This is the crank arm of a sea-fishing reel handle. It joins the reel's drive shaft to a knob at one end and a balance weight at the other. 600 are needed a year.

Datum: drive axis at x = 0, y = 0; the weight's seat at z = 0, with z away from the reel.

- Drive shaft: 8 mm diameter, flats 5 mm apart and parallel to x; play at most 0.1 mm. A 12 mm nut clamps the arm.
- M3 lock screw at (11.5, −2.5).
- Knob post at x = −65, seated at z = −4: 12 mm foot, spigot 6.98 mm diameter and 2.7 mm long.
- Weight at x = 55: the same spigot.
- An M5 button screw, head 9.5 × 2.75 mm, clamps each from behind and must not bottom on the spigot.
- Nothing behind the drive seat within 25 mm of the axis; 8 mm free beyond, screw heads included.
- Load: 100 N along x or y, 37.7 mm above the knob post's seat; separately, 60 N outward there.
- Mass up to 32 g; salt water.

The knob's height makes twist and flatwise bending the main loads: 100 N × 35.2 mm about the arm's mid-plane. I use 3.04 mm titanium grade 2 sheet, at 27 g. The same arm in 316 would weigh 48 g.

The plate is about 20 mm wide near the drive and ends in 6.5 mm radii, which just support the 12 mm foot. Twist gives about 213 MPa equivalent at the larger hole on the knob side, and a push along the arm an estimated peak of 255 MPa, against a 275 MPa yield. The four lightening holes save only 1.5 g, so that section is a trade-off.

Two 22° bends with 6 mm inside radii make the 4 mm step. They start 30 mm out, clear of the drive seat.

The blank is laser cut and bent. The 7 mm end holes are then reamed to locate the spigots, and the 8.05 × 5.05 mm slot is broached for sharp corners.

The part in CadQuery (millimetres):

```python
"""Arm."""

from math import acos, atan2, cos, dist, radians, sin, tan
import cadquery as cq

CRANK_R = 65
WEIGHT_R = 55
ARM_T = 3.04  # stock sheet
END_R = 6.5
UPPER_EDGE = [(-53, 5), (-40, 7.5), (8, 10.5)]
LOWER_CORNER = (-25, -11.5)
WAIST_R, CORNER_R = 15, 80
JOG, JOG_X, BEND_R = 4, -32, 6  # the knob end steps toward the reel
JOG_ANGLE = 22
SLOT_D, SLOT_W = 8.05, 5.05  # fits the reel's 8 x 5 drive shaft, with sharp corners
HOLE_CHAMFER = 0.3
LIGHTENING_HOLES = [(-26, -3.5, 5), (-15, -4, 6.8), (20, 2, 6.8), (30, 1.5, 5)]  # x, y, diameter
RETAINER_AT, RETAINER_THREAD = (11.5, -2.5), 3  # M3 lock screw of the reel's nut retainer
END_HOLES, END_HOLE_D = [(-CRANK_R, 0, -JOG), (WEIGHT_R, 0, 0)], 7  # H7, for the spigots of knob post and weight


def tangent_point(x, r, corner, side):
    """Where an edge from the corner meets the round end centred at x."""
    angle = atan2(corner[1], corner[0] - x) + side * acos(r / dist(corner, (x, 0)))
    return x + r * cos(angle), r * sin(angle)


# The arm from the front
top_start = tangent_point(-CRANK_R, END_R, UPPER_EDGE[0], 1)
outline = (
    cq.Workplane("XY")
    .moveTo(*top_start)
    .lineTo(*UPPER_EDGE[0])
    .lineTo(*UPPER_EDGE[1])
    .lineTo(*UPPER_EDGE[2])
    .lineTo(*tangent_point(WEIGHT_R, END_R, UPPER_EDGE[-1], -1))
    .threePointArc((WEIGHT_R + END_R, 0), tangent_point(WEIGHT_R, END_R, LOWER_CORNER, 1))
    .lineTo(*LOWER_CORNER)
    .lineTo(*tangent_point(-CRANK_R, END_R, LOWER_CORNER, -1))
    .threePointArc((-CRANK_R - END_R, 0), top_start)
    .close()
    .extrude(-JOG - ARM_T)
)
for (x, y), radius in zip([*UPPER_EDGE, LOWER_CORNER], (WAIST_R, WAIST_R, CORNER_R, CORNER_R)):
    corner = cq.selectors.NearestToPointSelector((x, y, (-JOG - ARM_T) / 2))
    outline = outline.edges("|Z").edges(corner).fillet(radius)

# The bent sheet from the side
run, lag = JOG / tan(radians(JOG_ANGLE)), ARM_T * tan(radians(JOG_ANGLE / 2))
left, right = -CRANK_R - 2 * END_R, WEIGHT_R + 2 * END_R
front = [(right, 0), (JOG_X, 0), (JOG_X - run, -JOG), (left, -JOG)]
back = [(x + lag, z - ARM_T) for x, z in front]
side = cq.Workplane("XZ").polyline([*front, *back[::-1]]).close().extrude(right, both=True)
for (x, z), radius in ((front[1], BEND_R + ARM_T), (front[2], BEND_R), (back[1], BEND_R), (back[2], BEND_R + ARM_T)):
    side = side.edges("|Y").edges(cq.selectors.NearestToPointSelector((x, 0, z))).fillet(radius)

drive_slot = (
    cq.Workplane("XY")
    .circle(SLOT_D / 2)
    .extrude(-ARM_T)
    .intersect(cq.Workplane("XY").rect(2 * SLOT_D, SLOT_W).extrude(-ARM_T))
)

arm = outline.intersect(side).cut(drive_slot)
for x, y, d in LIGHTENING_HOLES:
    arm = arm.pushPoints([(x, y)]).cskHole(d, d + 2 * HOLE_CHAMFER, 90)
arm = arm.pushPoints([RETAINER_AT]).hole(RETAINER_THREAD)
arm = arm.pushPoints(END_HOLES).cskHole(END_HOLE_D, END_HOLE_D + 2 * HOLE_CHAMFER, 90)

result = arm
```
